Background: a pair of angular contact bearings is seated in the lower end of a tool holder's shank. This piece holds their outer rings against a shoulder.

- Shank: internal thread M38 x 1. From the bearings' face outward come 1.5 mm of thread relief, then thread to 6.6 mm.
- Bearings: 35 mm outside. Only the outer ring may be touched.
- A bevel gear's hub, 30 mm in diameter, turns at 6,000 rpm inside this piece, from 2 mm off the bearings outward.
- The piece may not stand out of the shank.
- Gear thrust: at most 1 kN, its direction changing with the drive's, on top of the clamping force.
- It is tightened from the open end before the gear is fitted.
- Grease, up to 80 °C. Yearly need: 240.

Little radial room is left: the hub turns at 30 and the thread is 38. A bore of 32 clears the hub by 1 mm all round and still bears on the outer 1.5 mm of the bearing ring.

The height is 6, which stays 0.6 inside the shank. After the relief and the end chamfer, 3.9 mm of thread is engaged. Thrust of 1 kN over a shear area of about π × 37 × 3.9 × 0.5 = 227 mm² gives 4.4 MPa, so tightening governs, not the gear.

In a dry thread, nothing but friction would keep the nut from working loose while the gear's thrust changes direction, and one turn back would free the bearings by 1 mm. So the nut is set in medium-strength thread-locking compound, which cures before the holder runs. Both threads are degreased first, the shank's before the bearings go in. The compound goes on the nut's thread only, and the 1.5 mm that ends up in the relief stays dry, to keep it off the bearings.

A hexagon would not fit inside the shank. Four slots, 4 wide and 2 deep, cross the outer face for a pin spanner and leave 4 mm of ring under them.

The thin section and the spanner ask for a strong steel, so it is turned from 42CrMo4, threaded and slotted by milling. Thread and bearing face are cut in one chucking to keep them square. Chamfers of 0.6 start the thread.

The part in build123d (millimetres):

```python
"""Ring nut; z = 0 bears on the bearing"""

from build123d import *

RING_NUT_D, RING_NUT_BORE, RING_NUT_H, RING_NUT_SLOT = 38, 32, 6, (4, 2)  # M38 x 1, set in thread-locking compound
DOWN = (Align.CENTER, Align.CENTER, Align.MAX)


def chamfered(corners):
    """The points (radius, z) of a turned section, with its chamfers worked in."""
    points = [Vector(c[0] / 2, c[1]) for c in corners]
    result = []
    for k, (corner, p) in enumerate(zip(corners, points)):
        ends = (points[k - 1], points[(k + 1) % len(points)])
        result += [p + (q - p).normalized() * corner[2] for q in ends] if len(corner) > 2 else [p]
    return [(p.X, p.Y) for p in result]


def turned(*corners, mode=Mode.ADD):
    """Revolves a section about z."""
    with BuildSketch(Plane.XZ) as section:
        Polygon(*chamfered(corners), align=None)
    revolve(section.sketch, Axis.Z, mode=mode)


d = RING_NUT_D
hole = RING_NUT_BORE
height = RING_NUT_H
slot = RING_NUT_SLOT

with BuildPart() as nut:
    turned((hole, 0), (d, 0, 0.6), (d, height, 0.6), (hole, height))
    with Locations((0, 0, height)), PolarLocations(d / 2, 4):
        Box(10, *slot, align=DOWN, mode=Mode.SUBTRACT)

result = nut.part
```
